We need a clear, disposable tray with 96 round-bottomed wells, 2,000,000 a year, cheap enough to throw away. Take the centre of the base as datum.

- Nests and carriers locate an outline of 127.76 × 85.48 mm, ±0.25, with a flange 2.41 mm high. Overall height is 14.35.
- Pipettes come down on 8 rows across the width and 12 columns along the length, at 9 mm pitch, centred. Wells hold at least 280 µl.
- Loose lids need a body within 122.5–124.5 × 80.5–82.3 mm above the flange.
- It stacks on itself and over tops up to 124.5 × 82.3 mm. Well undersides stay 1 mm clear of whatever is below.
- Sealing film needs 0.5 mm of flat round each well.

In a centrifuge the filled wells press down with 580 N in all while only the flange is supported. Jaws squeeze the sides with 26 N. Users must recognise the A1 corner. Contents are watery, at −20 to +60 °C.

Only the flange is supported, so the well field must span about 80 mm under 580 N. The 1.2 mm deck alone would break between the cups. I join the cups of each column with webs 1 mm thick and 8.6 mm deep, which brings the nominal stress to about 25 MPa. Local peaks are higher, so first shots need a spin test.

Clear, stiff and cheap points to medical polystyrene, injection moulded in one piece with a straight pull and 1.5° of draft on walls and wells. Bores of 6.9 mm with 0.8 mm walls fit the 9 mm pitch; at 10.3 mm deep they hold about 325 µl and end 3.05 mm above the base.

Raised rims give the film 0.65 mm of flat. A shoulder 1.5 mm up inside the foot lands on the plate below, and twelve nubs centre it with 0.1 mm a side on the largest top. Gussets brace the long walls against jaws. The gate stub sits in a 0.3 mm recess, inside the outline. A stepped deck corner marks A1.

CAD program (build123d, mm):

```python
"""Plate."""

from math import cos, radians, sin, tan
from build123d import *

WIDTH, LENGTH, FOOT_R = 85.48, 127.76, 3.2
FLANGE_H, FOOT_WALL, LEDGE, LEDGE_R = 2.41, 1.1, 1.7, 0.5
SHOULDER_H = 1.5  # the shoulder that lands on the deck of the plate below
GATE_W, GATE_H, GATE_STUB = 4, 0.8, 0.2  # what is left of the gate, in the middle of the flange beside row A
BAY_W, BAY_DEPTH = 7, 0.3  # the foot steps in there, so that the stub stays inside the footprint
HEIGHT = 14.35
WALL, BODY_R, EDGE_R = 1.2, 3, 0.3
DRAFT, RIB_DRAFT = 1.5, 0.6
MARK_LEG, MARK_DEPTH = 5, 0.4  # the deck's corner is stepped off at A1
ROWS, COLUMNS, PITCH = 8, 12, 9
BORE_D, WELL_DEPTH = 6.9, 10.3
MOUTH_D, LEAD_IN = 7.1, 0.5  # a steep lead-in, which leaves the rim a flat 0.65 wide
CUP_WALL, CUP_FLOOR, ROOT_R = 0.8, 1, 0.5
HAUNCH_R, HAUNCH_X = 1.5, 2.6  # rows A and H hang on a wider root toward the skirt, which begins so far from their axes
RIM_H, RIM_DRAFT = 0.3, 10  # a sealing film sticks to the rims' flat tops
LINK_L, LINK_T = 4.6, 1
LINK_H, LINK_R = 5.5, 0.5  # along the inner rows they end where the floors begin
WEB_H, WEB_R = 8.6, 6  # along the columns they are deep webs, whose arched edge runs out into the floors
RIBS_A, RIBS_H = (-3 * PITCH, 3 * PITCH), (-4 * PITCH, 0, 4 * PITCH)
RIB_T, RIB_H, RIB_REACH = 0.8, 7.5, 6
TIE_L = 5.6  # the tie that leads a gusset's load on into the floors of two cups
TOP_W, TOP_L, STACK_PLAY = 82.3, 124.5, 0.1  # the largest SBS top goes between them
NUB_D, NUB_LAND, NUB_LEAD = 1.4, 0.6, 25  # below a short land they taper into the foot, as a lead-in
SIDE_NUBS, END_NUBS = (-40.5, -27, 27, 40.5), (-35, 35)
CUP_D = BORE_D + 2 * CUP_WALL
FLOOR_Z = HEIGHT - WELL_DEPTH
DECK_Z = HEIGHT - RIM_H
CEILING_Z = DECK_Z - WALL
BODY_W, BODY_L = WIDTH - 2 * LEDGE, LENGTH - 2 * LEDGE
LEAN = (DECK_Z - FLANGE_H) * tan(radians(DRAFT))
DECK_W = BODY_W - 2 * LEAN


def levels(builder):
    """The level faces of a part, from the lowest up."""
    return builder.faces().filter_by(Plane.XY).sort_by(Axis.Z)


def u_shape(d, top, bottom):
    """A drafted wall, d across at the top, that runs tangent into a spherical floor."""
    a = radians(DRAFT)
    r = (d / 2 * cos(a) - (top - bottom) * sin(a)) / (1 - sin(a))
    tangent = (r * cos(a), bottom + r * (1 - sin(a)))
    with BuildPart() as u:
        with BuildSketch(Plane.XZ):
            with BuildLine():
                Polyline((0, bottom), (0, top), (d / 2, top), tangent)
                RadiusArc(tangent, (0, bottom), r)
            make_face()
        revolve(axis=Axis.Z)
    return u.part


def well_cup(root_r):
    """The outside of one well, with its rim and its root in the deck."""
    with BuildPart() as cup:
        add(u_shape(CUP_D, DECK_Z, FLOOR_Z - CUP_FLOOR))
        extrude(levels(cup)[-1], amount=RIM_H, taper=RIM_DRAFT)
        with BuildSketch(Plane.XY.offset(CEILING_Z)):
            Circle(CUP_D / 2 + root_r)
        extrude(amount=WALL / 2)
        fillet(levels(cup)[0].inner_wires()[0].edges(), root_r)
    return cup.part


def haunched_cup():
    """The outside of a well in an outer row, with the wider root toward +x."""
    with BuildPart() as cup:
        add(well_cup(HAUNCH_R))
        with BuildSketch(Plane.XY.offset(DECK_Z)):
            with Locations((HAUNCH_X, 0)):
                Rectangle(PITCH, 2 * PITCH, align=(Align.MIN, Align.CENTER))
        extrude(amount=-WALL - 2 * HAUNCH_R, taper=DRAFT, mode=Mode.INTERSECT)
        add(well_cup(ROOT_R))
    return cup.part


def well_bore():
    """The inside of one well, with the lead-in at its mouth."""
    with BuildPart() as bore:
        add(u_shape(BORE_D, HEIGHT - LEAD_IN, FLOOR_Z))
        with Locations((0, 0, HEIGHT - LEAD_IN / 2)):
            Cone(BORE_D / 2, MOUTH_D / 2, LEAD_IN)
    return bore.part


def arched_link(depth, radius):
    """The link between two cups, hanging from the origin down to the crown of its arched edge."""
    with BuildPart() as link:
        with BuildSketch():
            Rectangle(LINK_L, LINK_T)
        extrude(amount=-depth - radius, taper=RIB_DRAFT)
        with BuildSketch(Plane.XZ):
            with Locations((0, -depth - radius)):
                Circle(radius)
        extrude(amount=LINK_T, both=True, mode=Mode.SUBTRACT)
    return link.part


def stacking_nub():
    """One nub, hanging from the origin."""
    with BuildPart() as nub:
        with BuildSketch():
            Circle(NUB_D / 2)
        extrude(amount=-NUB_LAND, taper=DRAFT)
        extrude(levels(nub)[0], amount=SHOULDER_H - NUB_LAND, taper=NUB_LEAD)
    return nub.part


def gusset():
    """One rib, hanging from the origin and reaching toward -x, with a tie across its end."""
    with BuildPart() as rib:
        with BuildSketch():
            Rectangle(RIB_REACH, RIB_T, align=(Align.MAX, Align.CENTER))
        extrude(amount=-RIB_H, taper=RIB_DRAFT)
        with BuildSketch():
            with Locations((-RIB_REACH, 0)):
                Rectangle(LINK_T, TIE_L)
        extrude(amount=-RIB_H, taper=RIB_DRAFT)
    return rib.part


cup, outer_cup, bore, nub, rib = well_cup(ROOT_R), haunched_cup(), well_bore(), stacking_nub(), gusset()
link, web = arched_link(LINK_H, LINK_R), arched_link(WEB_H, WEB_R)
with BuildPart() as plate:
    # Flange and body
    with BuildSketch():
        RectangleRounded(WIDTH, LENGTH, FOOT_R)
    extrude(amount=FLANGE_H, taper=DRAFT)
    fillet(levels(plate)[-1].edges(), LEDGE_R)
    with BuildSketch(Plane.XY.offset(FLANGE_H)):
        RectangleRounded(BODY_W, BODY_L, BODY_R)
    extrude(amount=DECK_Z - FLANGE_H, taper=DRAFT)
    base, ledge, deck = levels(plate)
    fillet(deck.edges() + ledge.inner_wires()[0].edges(), EDGE_R)

    # Open underside and stacking recess
    with BuildSketch(Plane.XY.offset(SHOULDER_H)):
        RectangleRounded(BODY_W - 2 * WALL, BODY_L - 2 * WALL, BODY_R - WALL)
    extrude(amount=CEILING_Z - SHOULDER_H, taper=DRAFT, mode=Mode.SUBTRACT)
    fillet(levels(plate)[-2].edges(), EDGE_R)
    with BuildSketch():
        RectangleRounded(WIDTH - 2 * FOOT_WALL, LENGTH - 2 * FOOT_WALL, FOOT_R - FOOT_WALL)
    extrude(amount=SHOULDER_H, taper=DRAFT, mode=Mode.SUBTRACT)
    fillet(levels(plate)[1].outer_wire().edges(), EDGE_R)

    # Stacking nubs
    nub_x, nub_y = (size / 2 + STACK_PLAY + NUB_D / 2 for size in (TOP_W, TOP_L))
    for side in (-1, 1):
        with Locations([(side * nub_x, y, SHOULDER_H) for y in SIDE_NUBS] + [(x, side * nub_y, SHOULDER_H) for x in END_NUBS]):
            add(nub)

    # Gate bay: a pad that keeps the foot's wall even, the recess, and the stub in it
    with BuildSketch(Plane.XY.offset(SHOULDER_H)):
        with Locations((-WIDTH / 2 + FOOT_WALL, 0)):
            Rectangle(2 * BAY_DEPTH, BAY_W + 2 * FOOT_WALL)
    extrude(amount=-SHOULDER_H, taper=DRAFT)
    with BuildSketch():
        with Locations((-WIDTH / 2, 0)):
            Rectangle(2 * BAY_DEPTH, BAY_W)
    extrude(amount=FLANGE_H, taper=-DRAFT, mode=Mode.SUBTRACT)
    with BuildSketch():
        with Locations((-WIDTH / 2 + BAY_DEPTH, 0)):
            Rectangle(2 * GATE_STUB, GATE_W)
    extrude(amount=GATE_H, taper=DRAFT)

    # Gussets
    rib_x = DECK_W / 2 - WALL / 2
    with Locations([(rib_x, y, CEILING_Z) for y in RIBS_H]):
        add(rib)
    with Locations([(-rib_x, y, CEILING_Z) for y in RIBS_A]):
        add(rib, rotation=(0, 0, 180))

    # A1 mark
    with BuildSketch(Plane.XY.offset(DECK_Z)):
        with Locations((-BODY_W / 2, -BODY_L / 2)):
            RegularPolygon(MARK_LEG, 4)
    extrude(amount=-MARK_DEPTH, taper=RIM_DRAFT, mode=Mode.SUBTRACT)

    # Links and wells
    with Locations((0, 0, CEILING_Z)):
        with GridLocations(PITCH, PITCH, ROWS - 2, COLUMNS - 1):
            add(link, rotation=(0, 0, 90))
        with GridLocations(PITCH, PITCH, ROWS - 1, COLUMNS):
            add(web)
    with GridLocations(PITCH, PITCH, ROWS - 2, COLUMNS):
        add(cup)
    with PolarLocations((ROWS - 1) * PITCH / 2, 2):
        with GridLocations(PITCH, PITCH, 1, COLUMNS):
            add(outer_cup)
    with GridLocations(PITCH, PITCH, ROWS, COLUMNS):
        add(bore, mode=Mode.SUBTRACT)

result = plate.part
```
